The middle shell of a toy robot's kicker parts its gears from a sliding plunger; x is in mm from the robot's middle plane, and (y, z) are rearward from the waist axis and up from the floor. A lid closes it at x 3.1 and a cover at x −8.5; it holds half of a motor (12 × 10 × 15, middle at x 3.1, y 15.1, shaft down, face at z 28.4), the ends of 2 mm gear pins at (0.9, 20.8) and (8.0, 23.1), which reach x −2.85 and −2.2, and lets a cam gear's disc of radius 12.1 through at (−9.7, 30.7), between x −3.3 and −2. The plunger, from z 18.4 to 28.2, slides 20 forward before a spring 4.8 across, on x −5.95, z 22.3, which presses 2.25 N at y 18.7 and stretches from 14.9 to 34.9; the paddle's rear is an arc of radius 18.05 about (−6.5, 32), and 100,000 are needed a year. The cam gear's crank, which draws the plunger back, sweeps a radius of 12.1 between x −5.8 and −3.3; the plunger's hook, between x −8.4 and −6, rises to z 39.4 and ends the stroke on a rubber bumper in the cover.

Gears on one side and a plunger on the other call for a shell open to both sides, with a floor between them. It is moulded in ABS, which suffices because the gears turn on steel pins and not in the plastic.

- The floor lies between x −3.4 and −2.15. Its opening has a radius of 12.35 mm, so the cam gear's disc fills it with 0.25 mm to spare and the plunger has no hole to catch in.
- A rail under the plunger and one over its tail guide it with 0.1 mm of play.
- A spring this slender would buckle, so it lies in a trough of 2.6 mm radius and ends on a moulded seat at y 18.7.
- Blind bosses hold the two pins. A 1 mm wall and two ribs cradle the motor.
- The front follows the paddle at a radius of 17.5 mm, which leaves 0.55 mm between them.
- Three tubes for screws and two peg sockets join lid, case and cover.

The part in build123d (millimetres):

```python
"""Kicker case."""

import math
from itertools import pairwise
from build123d import *

RIB = 1.1
DRAFT = 0.7  # degrees, on posts, ribs and pockets
LEAST_DRAFT = 0.55
FILLET = 0.5  # inside corners
PLAY = 0.1
FAR = 60  # a length that passes through any shell
BOSS_R = 2.2
CLEAR_R = 1.15
PEG_R = 1
SOCKET_R = 2
SEAT_R = 1.02  # holding a pin
PADDLE_ARC = ((-6.5, 32), 19.85, 1.8)  # centre, radius, thickness
MODULE = 0.5
SHIFT = 0.3
FACE = 1.8
PINION_TEETH = 10
KICK_TEETH, CAM_TEETH = 20, 48
WORM_R = 2.2
CAM_AT = (-9.7, 30.7)
KICK_SPARE = 0.5
CRANK_R = 12.1
SECOND_ANGLE, FIRST_ANGLE = -43, 18  # from gear to gear
KICK_HALF, KICK_ROOM, KICK_SPLIT, CAM_GEAR_X, CAM_HUB_X = 9.6, 8.4, 3.1, -2, 7.2
TRACK_X, SHANK_X, KICK_FLOOR = -8.5, -6, (-3.4, -2.15)  # the cover's inner face; the shank's; the case's floor between track and gears
KICK_FRONT_R = 17.5  # about the centre of the paddle's arc
KICK_CASE = ((-3, 14.1, 10), (9, 14.1, 3), (19.2, 17.8, 3), (22.4, 26, 3), (22.4, 44.7, 1.8), (-22.3, 44.7, 2.4))  # y, z, radius of the corner
KICK_SCREWS, LID_PEG, COVER_PEG = ((4.8, 42), (-19.7, 42.1), (-5.2, 16.1)), (12.7, 17.2), (15, 42)
SHANK_Z = (18.4, 28.2)
HEAD_L = 1.6
PRONG_H = (1.3, 3.3)
GUIDE_Z = 26.5  # from where the case guides the shank's side; under it the plunger's head overruns while the bumper gives
SPRING_D = 4.8
SPRING_COCKED = 14.9
SPRING_BED = (2.35, 0.8, 0.2, 2.5)  # the troughs in case and cover that keep it straight: half width, height, play, lead-in
SMALL_MOTOR = (6, 5, 15, 9, 28.4)  # size N20: radius, flat, length, shaft, height of its face
CRADLE_T = 1  # the wall between that motor and the gears


def tan(degrees):
    return math.tan(math.radians(degrees))


def polar(radius, degrees, about=(0, 0)):
    return (about[0] + radius * math.cos(math.radians(degrees)), about[1] + radius * math.sin(math.radians(degrees)))


def rearward(x, y, z):
    """A frame that looks to the robot's back."""
    return Plane((x, y, z), x_dir=(1, 0, 0), z_dir=(0, 1, 0))


def sideways(x, y, z, turn=0):
    """A frame that looks along +X, turned about that way."""
    return Plane((x, y, z), x_dir=(0, *polar(1, turn)), z_dir=(1, 0, 0))


def flipped(at):
    return Plane(at.origin, x_dir=at.x_dir, z_dir=-at.z_dir)


def turned(profile, at=Plane.XY):
    """A body of revolution from (radius, height) corners."""
    with BuildPart() as body:
        with BuildSketch(Plane.XZ):
            with BuildLine():
                Polyline(*profile, close=True)
            make_face()
        revolve(axis=Axis.Z)
    return at * body.part.solid()


def post(at, radius, start, end, draft=DRAFT):
    """A round post or hole that has its radius at start and widens toward end."""
    return turned([(0, start), (radius, start), (radius + abs(end - start) * tan(draft), end), (0, end)], at)


def slab(at, outline, start, end, draft=DRAFT):
    """An outline, drawn at start, that narrows toward end."""
    face = outline if outline.normal_at().Z > 0 else -outline
    way = (0, 0, abs(end - start))
    body = Solid.extrude_taper(face, way, draft) if draft else Solid.extrude(face, way)
    return at.offset(start) * (body if end > start else body.mirror(Plane.XY))


def tub(at, outline, start, end, radius=FILLET, draft=DRAFT):
    """A slab whose edges are rounded at its end: a room with filleted corners, or the wall round it."""
    body = slab(at, outline, start, end, draft)
    return body.fillet(radius, body.faces().sort_by(Axis(at.origin, at.z_dir * (end - start)))[-1].edges())


def rounded(outline, radius):
    """The outline with its square corners rounded."""
    wire = outline.outer_wire()
    corners = [a @ 1 for a, b in pairwise([*wire.order_edges(), wire.order_edges()[0]]) if (a % 1).get_angle(b % 0) > 45]
    return outline.fillet_2d(radius, [outline.vertices().sort_by_distance(corner)[0] for corner in corners])


def polygon(corners, radius=0):
    with BuildSketch() as outline:
        with BuildLine():
            Polyline(*corners, close=True)
        make_face()
        if radius:
            fillet(outline.vertices(), radius)
    return outline.sketch.face()


def box(x0, x1, y0, y1, radius=0):
    return polygon([(x0, y0), (x1, y0), (x1, y1), (x0, y1)], radius)


def clipped(features, body):
    """Ribs and bosses, ended inside a wall."""
    return [solid for feature in features for solid in (feature & body).solids()]


def bore(at, radius, start, end, draft=0):
    """A hole that has its radius at end and a lead-in at start."""
    step, mouth = math.copysign(0.25, end - start), radius + abs(end - start) * tan(draft)
    return turned([(0, start), (mouth + 0.2, start), (mouth, start + step), (radius, end), (0, end)], at)


def peg_socket(at, length=30):
    return post(at, SOCKET_R, 0, length, LEAST_DRAFT)


def peg_hole(at, depth):
    return bore(at, PEG_R + 0.07 - depth * tan(LEAST_DRAFT), 0, depth, LEAST_DRAFT)


def apart(teeth):
    """From a wheel's axis to its pinion's."""
    return MODULE * (teeth + PINION_TEETH) / 2


SIDE_VIEW = Plane.YZ
SECOND_AT = polar(apart(CAM_TEETH), SECOND_ANGLE, CAM_AT)
FIRST_AT = polar(apart(KICK_TEETH), FIRST_ANGLE, SECOND_AT)
WORM_Y = FIRST_AT[0] + MODULE * (KICK_TEETH / 2 - SHIFT) + WORM_R + 0.05
SECOND_X = CAM_GEAR_X + 2 * FACE + 0.4  # the outer faces of the two compound gears
FIRST_X = SECOND_X + FACE + 0.2
CRANK_X = SHANK_X + 2 * PLAY  # the free end of the cam gear's crank and hub
CRANK_CONTACT = math.degrees(math.asin((SHANK_Z[1] - CAM_AT[1]) / CRANK_R))  # where the crank holds the top edge of the plunger's head
HEAD_Y = polar(CRANK_R, CRANK_CONTACT, CAM_AT)[0] + 0.02
SPRING = rearward((TRACK_X + KICK_FLOOR[0]) / 2, HEAD_Y + HEAD_L, (sum(SHANK_Z) + PRONG_H[0] - PRONG_H[1]) / 2)
KICK_PINS = ((CAM_AT, 18, -9, CRANK_X, CAM_HUB_X), (SECOND_AT, 10, -2.85, CAM_GEAR_X + 0.2, SECOND_X), (FIRST_AT, 10, -2.2, CAM_GEAR_X + FACE + 0.4, FIRST_X))


def kick_outline(inset=0):
    """Its front follows the paddle."""
    centre = PADDLE_ARC[0]
    with BuildSketch() as outline:
        with BuildLine():
            front = CenterArc(centre, KICK_FRONT_R, 180, 80)
            Polyline(front @ 1, *[corner[:2] for corner in KICK_CASE], front @ 0)
        make_face()
        for y, z, radius in (*KICK_CASE, *((end.X, end.Y, KICK_CASE[0][2]) for end in (front @ 0, front @ 1))):
            fillet(outline.vertices().sort_by_distance((y, z, 0))[0], radius)
        if inset:
            offset(amount=-inset, kind=Kind.INTERSECTION)
    return outline.sketch.face()


def gear_room(way):
    """In the lid (1) or the case (-1), reaching to the middle of walls and floor."""
    return tub(SIDE_VIEW, kick_outline(RIB / 2), KICK_SPLIT, (KICK_ROOM if way > 0 else KICK_FLOOR[1]) + way * RIB / 2, FILLET + RIB / 2, LEAST_DRAFT)


def kick_motor_notches():
    """For the motor's front boss, and for its rear bearing and terminals."""
    _, _, length, _, face = SMALL_MOTOR
    at = Plane((KICK_SPLIT, WORM_Y, face))
    return [post(at, 2.1, -2, 1, 0), slab(at, box(-2.2, 2.2, -5, 5), length - 1, length + 3, 0)]


def pin_seat(way, at, length, start, *span):
    """The boss on one side of a gear, and the blind hole in it."""
    frame, end, floor = sideways(0, *at), span[way > 0] + way * PLAY, start + (way > 0) * length + way * 0.08
    wall = KICK_ROOM + 0.3 if way > 0 else TRACK_X - 0.3 if floor < TRACK_X else KICK_FLOOR[1] - 0.3
    bosses = [post(frame, 2, end, wall), *([post(frame, 2, floor + way, wall)] if abs(floor) > KICK_ROOM else [])]
    return bosses, bore(frame, SEAT_R, end, floor, LEAST_DRAFT)


def kick_half(way):
    """Case or lid, with the motor's cradle and the seats of the gears' pins."""
    radius, flat, length, _, face = SMALL_MOTOR
    floor, front, under_motor = KICK_ROOM if way > 0 else KICK_FLOOR[1], WORM_Y - radius - 2 * PLAY, face - 2 * PLAY
    cradle = polygon([(front - CRADLE_T, under_motor - CRADLE_T), (FAR, under_motor - CRADLE_T), (FAR, under_motor), (front, under_motor), (front, FAR), (front - CRADLE_T, FAR)])
    rooms = [tub(SIDE_VIEW, rounded(room, FILLET + PLAY), KICK_SPLIT, floor, FILLET, LEAST_DRAFT) for room in (kick_outline(RIB) - cradle).faces()]
    ribs = [slab(SIDE_VIEW, box(front - 0.5, FAR, z - 0.55, z + 0.55), floor + way * 0.3, KICK_SPLIT + way * (flat + 0.05)) for z in (face + 3, face + length - 3)]
    with BuildPart() as half:
        add(tub(SIDE_VIEW, kick_outline(), KICK_SPLIT, KICK_HALF, FILLET + RIB, LEAST_DRAFT) if way > 0 else slab(SIDE_VIEW, kick_outline(), KICK_SPLIT, TRACK_X, LEAST_DRAFT))
        add(rooms, mode=Mode.SUBTRACT)
        add(clipped(ribs, gear_room(way)))
        add(kick_motor_notches(), mode=Mode.SUBTRACT)
        add(slab(SIDE_VIEW, box(FIRST_AT[0] - 1, FIRST_AT[0] + 4.4, FIRST_AT[1], face + 1.2), KICK_SPLIT - way, KICK_SPLIT + way * 1.4, 0), mode=Mode.SUBTRACT)  # for the worm's wheel
        for pin in KICK_PINS[way < 0:]:
            bosses, hole = pin_seat(way, *pin)
            add(bosses)
            add(hole, mode=Mode.SUBTRACT)
    return half.part


def track_room():
    """Behind the case's floor: the room of plunger and crank, and the gate in the front through which the shank runs."""
    foot, top = SHANK_Z[0] - PLAY, SHANK_Z[1] + PLAY
    return [tub(SIDE_VIEW, kick_outline(RIB + PLAY), TRACK_X, KICK_FLOOR[0], FILLET, LEAST_DRAFT),
            slab(SIDE_VIEW, box(-40, CAM_AT[0], foot, top), TRACK_X, SHANK_X + PLAY, 0), slab(SIDE_VIEW, box(-40, CAM_AT[0], foot, GUIDE_Z), SHANK_X, KICK_FLOOR[0], 0)]


def rail(foot, top, start, crest):
    """A rib along the track's floor, from start to the rear wall, with a fillet at each side of its root."""
    floor, lean = KICK_FLOOR[0], (KICK_FLOOR[0] - crest) * tan(LEAST_DRAFT)
    section = polygon([(crest, foot + lean), (floor, foot), (floor, foot - 1), (floor + 0.3, foot - 1), (floor + 0.3, top + 1), (floor, top + 1), (floor, top), (crest, top - lean)])
    roots = [section.vertices().sort_by_distance((floor, z, 0))[0] for z in (foot, top)]
    return slab(Plane.XZ, section.fillet_2d(FILLET, roots), -start, -40, 0)


def spring_bed(face, way, end):
    """A trough between the plunger's prongs, on the case's floor or on the cover, in which the cocked spring lies."""
    (half, high, play, lead_in), start, middle = SPRING_BED, KICK_SPARE + 0.3, SPRING.origin
    radius = SPRING_D / 2 + play
    block = slab(SIDE_VIEW, box(middle.Y + start, middle.Y + end, middle.Z - half, middle.Z + half), face - way * 0.3, face + way * high, 0)
    return block - turned([(0, 0), (radius + 1, 0), (radius, start + lead_in), (radius, FAR), (0, FAR)], SPRING)


def track_ribs():
    """The rail under the plunger, the one over its tail, and the spring's bed and seat."""
    foot, top, root, middle = SHANK_Z[0] - PLAY, SHANK_Z[1] + PLAY, KICK_FLOOR[0] + 0.3, SPRING.origin.Z
    seat = SPRING.origin.Y + SPRING_COCKED
    return [rail(foot - RIB - PLAY, foot, -40, TRACK_X), rail(top, top + RIB, CAM_AT[0] + CRANK_R + 0.5, SHANK_X + 2 * PLAY), spring_bed(KICK_FLOOR[0], -1, SPRING_COCKED + 0.3),
            slab(SIDE_VIEW, box(seat - 0.03, 40, middle - SPRING_D / 2, middle + SPRING_D / 2), root, TRACK_X, LEAST_DRAFT)]


lid_peg, cover_peg = flipped(sideways(KICK_SPLIT, *LID_PEG)), sideways(TRACK_X, *COVER_PEG)
with BuildPart() as case:
    add(kick_half(-1))
    add(track_room(), mode=Mode.SUBTRACT)
    add(clipped(track_ribs(), slab(SIDE_VIEW, kick_outline(RIB / 2), TRACK_X, 0, 0)))
    add([post(sideways(0, *at), BOSS_R - PLAY, end, sum(KICK_FLOOR) / 2, LEAST_DRAFT) for at in KICK_SCREWS for end in (KICK_SPLIT, TRACK_X)])
    add([peg_socket(lid_peg, KICK_SPLIT - KICK_FLOOR[1] + 0.3), peg_socket(cover_peg, KICK_FLOOR[0] - TRACK_X + 0.3)])
    add(post(sideways(0, *CAM_AT), CRANK_R + 0.25, KICK_FLOOR[0] - FILLET - PLAY, KICK_FLOOR[1] + FILLET + PLAY, 0), mode=Mode.SUBTRACT)
    add([peg_hole(lid_peg, 4.5), peg_hole(cover_peg, 4.5), *(post(sideways(0, *at), CLEAR_R - 0.08, TRACK_X, KICK_SPLIT, LEAST_DRAFT) for at in KICK_SCREWS)], mode=Mode.SUBTRACT)

result = case.part
```
